Background: the trigger of a resin gun is a cast aluminium fork that straddles the gun's body. The same pin serves in two places, as its pivot and as the pin that pushes the drive, so 100,000 are needed a year.

Measured from the fork's near outer face:
- near cheek 0 to 5.2 mm, gap to 19.3 mm, far cheek to 24.5 mm; the cheeks can be drilled to suit;
- as pivot, it turns in a 6.2 mm bore through a boss 13 mm wide, centred in the gap, and carries 1.66 kN;
- as drive pin, it pushes a hardened tail 12 mm wide with 1.5 kN.

The fork must keep its gap when the pin is fitted, as the boss has only 0.5 mm to spare on each side. The pin must not work loose over 82,000 strokes, and fingers pass close to both ends. It is never taken out. Sites are wet.

A pin that stays in for good can be a rivet, and cold heading makes it to size with almost no waste. The steel is 23MnB4, left soft so that the tail can be rolled over, and zinc-plated.

The 6 mm shank runs 22.5 mm, through the gap and 3.2 mm into the far cheek. There it steps down to a 5 mm neck. The shoulder takes the setting force, so rolling the tail cannot pull the cheeks together. The tail is hollow, with a 3.2 mm bore, and rolls out to 7.5 mm. An oval head, 9.5 mm wide and 2 mm high, is low and rounded for the fingers.

Bending governs. If the cheeks carry at their middles, half the pivot load acts 6.4 mm from the middle of its half of the boss: 832 × 6.4 / 21.2 = 250 MPa at most. The price of soft steel is a small flat worn by the hardened tail, so the pin is greased.

The model, in CadQuery:

```python
"""Rivet. A semi-tubular shoulder rivet with an oval head: as set, or, if tail is given, with a straight tail that long beyond the far cheek.

z = 0 is the fork's near outer face, under the head; the shank runs toward -z.
"""

from math import atan2, cos, radians, sin, tan
import cadquery as cq

DRILL_POINT = 1 / tan(radians(59))
RIVET_D, RIVET_HEAD, RIVET_HEAD_H, RIVET_RIM, RIVET_GRIP = 6, 9.5, 2, 0.6, 24.5
RIVET_SHANK, RIVET_NECK = 22.5, 5  # a shoulder in the far cheek, so that setting cannot pinch the fork
RIVET_BORE, RIVET_BORE_L, ROLL_D, ROLL_H = 3.2, 1, 7.5, 1.2  # hollow tail, rolled over

tail = None

r, head, neck, bore, end = RIVET_D / 2, RIVET_HEAD / 2, RIVET_NECK / 2, RIVET_BORE / 2, -RIVET_GRIP

# oval crown, level at the axis
rise = RIVET_HEAD_H - RIVET_RIM
crown_r = (head**2 + rise**2) / (2 * rise)
half = atan2(rise, head)
crown_mid = (crown_r * sin(half), RIVET_HEAD_H - crown_r * (1 - cos(half)))

# head and shank
profile = (
    cq.Workplane("XZ")
    .moveTo(0, RIVET_HEAD_H)
    .threePointArc(crown_mid, (head, RIVET_RIM))
    .lineTo(head, 0)
    .lineTo(r + 0.5, 0)
    .tangentArcPoint((-0.5, -0.5))
    .lineTo(r, -RIVET_SHANK)
    .lineTo(neck, -RIVET_SHANK - (r - neck) * DRILL_POINT)
)

if tail:
    profile = profile.lineTo(neck, end - tail).lineTo(bore, end - tail)
else:
    # rolled
    profile = (
        profile.lineTo(neck, end)
        .lineTo(ROLL_D / 2 - 0.4, end)
        .tangentArcPoint((0.4, -0.4))
        .lineTo(ROLL_D / 2, end - ROLL_H + 0.7)
        .tangentArcPoint((-0.7, -0.7))
        .lineTo(bore + 1, end - ROLL_H)
        .tangentArcPoint((-1, 1))
    )

# bore, back to the axis
result = (
    profile.lineTo(bore, end + RIVET_BORE_L - 0.5)
    .tangentArcPoint((-0.5, 0.5))
    .lineTo(0, end + RIVET_BORE_L)
    .close()
    .revolve(360, (0, 0, 0), (0, 1, 0))
)
```
